A robot's laser scanner looks out through a slot round its base. This part is the slot's ceiling and ties the ABS cover above it to a steel deck below.

- Datum: the middle of the base, x left, y back, in mm.
- The cover's rim is an oval 518 wide and 530 long, with flank arcs of radius 612 and corner arcs of 172. Its sixteen 2.9 mm screws sit 11.2 mm inside that edge, at 5, 25, 65 and 85° in each quarter.
- The deck has M4 threads at (±188, -145) and (±188, -25), and M6 bolt heads, 10 across and 6 high, at (±192, ±100). It is 414 × 304, centred at (0, -18), with eight arms out under the cover's rim: 50 wide at x = ±62 in front, 36 wide in the two front corners, and 40 wide at y = ±60 on both sides.
- A frame foot of 350 × 186, centred at (0, -70), stands on the deck.
- Two sensors hang below on M3 screws at (±136, -215) and (±117, -222).
- It is seen from outside, and should look dark.
- 500 a year; 5 to 40 °C.

Sixteen screws tie this ring to an ABS cover over half a metre long, so I make it of ABS too: both grow alike in a warm hall and the screws aren't dragged sideways. Black sheet gives the dark slot without paint.

The steel deck carries the weight. Its arms lie under about a fifth of the rim, and there the sheet is only squeezed, so 3 mm is enough. Behind y = 80 no arm reaches the rim: there the cover must hold itself and this sheet up. It is routed flat from the sheet, not laser cut: a laser melts the edge of ABS and gives off hydrogen cyanide. The outline follows the cover's rim exactly.

The middle is open, 356 × 300 mm, which leaves 3 mm on each side of the frame's foot, so roof and cover can be lowered over the frame together. The deck's bolt heads stand higher than the sheet is thick, so they pass through 16 mm holes. Screw holes are 4.5 mm for M4, and 3.4 mm for the sensors and the rim.

CAD program (CadQuery, mm):

```python
"""Slot roof."""

import math
import cadquery as cq


def both(*points):
    """The points and their mirror images across x = 0."""
    return [(side * p[0], *p[1:]) for p in points for side in (1, -1)]


def grid(across, along, x=0, y=0):
    """The corners of a rectangular hole pattern about (x, y)."""
    return [(x + i * across / 2, y + j * along / 2) for j in (-1, 1) for i in (1, -1)]


def sin(degrees):
    return math.sin(math.radians(degrees))


def cos(degrees):
    return math.cos(math.radians(degrees))


def tan(degrees):
    return math.tan(math.radians(degrees))


CLEAR = {3: 3.4, 4: 4.5, 5: 5.5, 6: 6.6, 8: 9}  # clearance holes
FORMED_WALL = 3
FORM_DRAFT = 3
BASE_HALF_W, BASE_HALF_L, BASE_FLANK_R, BASE_CORNER_R = 267, 273, 620, 180
FLOAT = 8
ROOF_T = 3
ROOF_OPENING = (356, 300, -20)
COVER_INSET = FLOAT
RIM_H = 12
RIM_W = 15
RIM_SCREW_TURNS = (5, 25, 65, 85)
RIM_INSET = COVER_INSET + FORMED_WALL + RIM_H * tan(FORM_DRAFT) + 0.1
POSTS = grid(384, 200)
ROOF_HOLES = both((188, -145), (188, -25))
SWITCH_PITCH = 20
EDGE_INSET = 39
EDGE_TURN = 70


def flank_centres():
    """The centres of the base's right and upper flank arcs."""
    return cq.Vector(BASE_HALF_W - BASE_FLANK_R, 0), cq.Vector(0, BASE_HALF_L - BASE_FLANK_R)


def corner_centre():
    """The centre of the base's corner arc, which touches both flank arcs."""
    side, end = flank_centres()
    chord = end - side
    rise = math.sqrt((BASE_FLANK_R - BASE_CORNER_R) ** 2 - chord.Length ** 2 / 4)
    return (side + end) * 0.5 + cq.Vector(-chord.y, chord.x).normalized() * rise


def corner_ends(inset):
    """Where the upper right corner arc meets the flanks."""
    return [c + (corner_centre() - c).normalized() * (BASE_FLANK_R - inset) for c in flank_centres()]


def oval(inset=0):
    """The plan of the base, set in by so much all round."""
    flank, corner = BASE_FLANK_R - inset, BASE_CORNER_R - inset
    a, b = corner_ends(inset)
    joints = [(a.x, a.y), (b.x, b.y), (-b.x, b.y), (-a.x, a.y), (-a.x, -a.y), (-b.x, -b.y), (b.x, -b.y), (a.x, -a.y)]
    plan = cq.Workplane("XY").moveTo(*joints[0])
    for k in range(8):
        plan = plan.radiusArc(joints[(k + 1) % 8], -(flank if k % 2 else corner))
    return plan.close()


def on_oval(inset, turn):
    """The point of the base's plan, set in by so much, that lies this way from its middle."""
    side, end = flank_centres()
    a, b = corner_ends(inset)
    if turn < math.degrees(math.atan2(a.y, a.x)):
        centre, radius = side, BASE_FLANK_R - inset
    elif turn > math.degrees(math.atan2(b.y, b.x)):
        centre, radius = end, BASE_FLANK_R - inset
    else:
        centre, radius = corner_centre(), BASE_CORNER_R - inset
    along = centre.x * cos(turn) + centre.y * sin(turn)
    reach = along + math.sqrt(along ** 2 - centre.Length ** 2 + radius ** 2)
    return reach * cos(turn), reach * sin(turn)


def corner_places(inset, turn=45):
    """In each corner of the base, so far inside its outline; -y looks out, so many degrees from x."""
    place = corner_centre() + cq.Vector(cos(turn), sin(turn)) * (BASE_CORNER_R - inset)
    return [
        cq.Location((u, v, 0), (0, 0, 1), math.copysign(90 + math.copysign(turn, v), u))
        for u, v in grid(2 * place.x, 2 * place.y)
    ]


RIM_HOLES = [on_oval(RIM_INSET + RIM_W / 2, turn) for turn in RIM_SCREW_TURNS]
RIM_SCREWS = [point for x, y in RIM_HOLES for point in grid(2 * x, 2 * y)]
SENSOR_HOLES, EDGE_SENSORS = both((SWITCH_PITCH / 2, 0)), corner_places(EDGE_INSET, EDGE_TURN)[:2]


def sensor_holes(places):
    return [(place * cq.Location((x, y, 0))).toTuple()[0][:2] for place in places for x, y in SENSOR_HOLES]


def make_slot_roof():
    width, length, y = ROOF_OPENING
    opening = (
        cq.Workplane("XY")
        .box(width, length, ROOF_T, centered=(True, True, False))
        .edges("|Z")
        .fillet(6)
        .translate((0, y, 0))
    )
    return (
        oval(COVER_INSET)
        .extrude(ROOF_T)
        .cut(opening)
        .faces(">Z")
        .workplane(origin=(0, 0, 0))
        .pushPoints(ROOF_HOLES)
        .hole(CLEAR[4])
        .pushPoints(RIM_SCREWS + sensor_holes(EDGE_SENSORS))
        .hole(CLEAR[3])
        .pushPoints(POSTS)
        .hole(16)
    )


result = make_slot_roof()
```
